- This gear turns the drive wheel of an industrial truck through ±90°, driven by a geared motor.
- It meshes with a ring gear of 108 teeth, module 2.5, 20° pressure angle, 15 wide. The axes are 157.5 mm apart and the ratio must be 6:1.
- Motor shaft: 20 mm diameter with a 6 mm key that stands 12.5 from the axis. A shoulder of 25 above and a circlip below leave 15 mm of length.
- The two gears overlap by 14 mm of width.
- Peak torque at the ring gear is 400 N·m, in both directions, with frequent small corrections.
- Open to workshop dust. 120 a year.

A ratio of 6:1 against 108 teeth gives 18 teeth, and 2.5 x (108 + 18)/2 confirms the 157.5 mm centres. The pitch radius is 22.5.

The ring's 400 N·m at its radius of 135 make a tooth force of 2.96 kN. On 14 mm of shared width, with a form factor of about 0.31, the root sees roughly 270 MPa. It reverses constantly, and a full swing of 180° is three turns of the pinion, so each of its teeth works three times while a ring tooth works once. I therefore choose 42CrMo4, hobbed and then hardened to 48 HRC.

The gear fills the 15 mm between shoulder and circlip. The keyway reaches 12.8 from the axis and leaves 6.2 mm of metal under the tooth roots. Hardening moves the bore, so it is ground to 20 afterwards to keep the teeth true to the shaft. The teeth are 0.2 thinner than half the pitch, so the pair doesn't bind.

The part in CadQuery (millimetres):

```python
"""Steering pinion."""

import math
import cadquery as cq

SIDES = (-1, 1)
MODULE = 2.5
PINION_TEETH = 18
BACKLASH = 0.2
GEAR_W = 15


def polar(radius, angles):
    return [(radius * math.cos(math.radians(a)), radius * math.sin(math.radians(a))) for a in angles]


def gear_outline(teeth):
    """Involute teeth at 20 degrees, one of them on +x."""
    pitch = MODULE * teeth / 2
    base, root, tip = pitch * math.cos(math.radians(20)), pitch - 1.25 * MODULE, pitch + MODULE
    involute = lambda r: math.sqrt((r / base) ** 2 - 1) - math.acos(base / r) if r > base else 0
    half = lambda r: math.degrees((math.pi * MODULE / 2 - BACKLASH) / (2 * pitch) + involute(pitch) - involute(r))
    radii = (max(root, base), pitch, tip)
    outline = cq.Workplane("XY").moveTo(*polar(root, [-half(root)])[0])
    for k in range(teeth):
        a = 360 * k / teeth
        up, down = ([polar(r, [a + s * half(r)])[0] for r in radii] for s in SIDES)
        feet = polar(root, (a + half(root), a + 360 / teeth - half(root)))
        if root < base:
            outline = outline.lineTo(*up[0])
        outline = outline.threePointArc(up[1], up[2]).lineTo(*down[2]).threePointArc(down[1], down[0])
        if root < base:
            outline = outline.lineTo(*feet[0])
        outline = outline.lineTo(*feet[1])
    return outline.close()


bore = cq.Workplane("XY").circle(20 / 2).extrude(GEAR_W)
keyway = cq.Workplane("XY").box(12.8, 6, GEAR_W, centered=(False, True, False))  # keyway, DIN 6885

result = gear_outline(PINION_TEETH).extrude(GEAR_W).cut(bore).cut(keyway)
```
